In a plasma chamber, a shaft raises the wafer pins through a bellows. A piece is needed that closes the bellows' upper end onto the shaft and ends the upward stroke.

Neighbours, all on the shaft's axis:
- shaft neck of 8.46 mm diameter, with a shoulder of 9.45 mm below it
- welded metal bellows, 29 mm outside and 12 mm inside
- fixed base above, with a flat underside and a 12 mm hole for the shaft
- surrounding well, 31 mm bore

Duty:
- The piece travels 18.5 mm from its lowest position and then meets the base, pushed by up to 190 N.
- Room air is inside the bellows; vacuum or helium is outside. Both joints must be leak-tight for good.

Yearly need: 200.

Two permanent vacuum joints call for welding, so the collar is 316L, which welds well to a stainless shaft and bellows. It is a plain turned ring.

Its 29 mm outside matches the bellows, so the weld runs along two flush edges, and it leaves 1 mm a side in the well. The 8.5 mm bore slips over the neck with 0.04 mm to spare and rests on the shaft's shoulder, which sets its height before welding.

At the top of the stroke the collar bears on the base outside the 12 mm hole. With 190 N acting 1.75 mm from the neck, a thickness of 3 mm sees only about 8 MPa in bending. Strength would allow less.

The part in FreeCAD (millimetres):

```python
"""Lift collar. The bellows' end plate; it meets the cathode base at the top of the stroke."""

import FreeCAD as App
import Part
from FreeCAD import Vector

LIFT_NECK_D = 8.5
COLLAR_T = 3
LIFT_BELLOWS = (29, 12)


def make_sleeve(outside, inside, length):
    """A plain ring about z; z = 0 is its lower face, which rests on the shaft's shoulder."""
    sleeve = Part.makeCylinder(outside / 2, length)
    return sleeve.cut(Part.makeCylinder(inside / 2, length))


result = make_sleeve(LIFT_BELLOWS[0], LIFT_NECK_D, COLLAR_T)
Part.show(result)
```
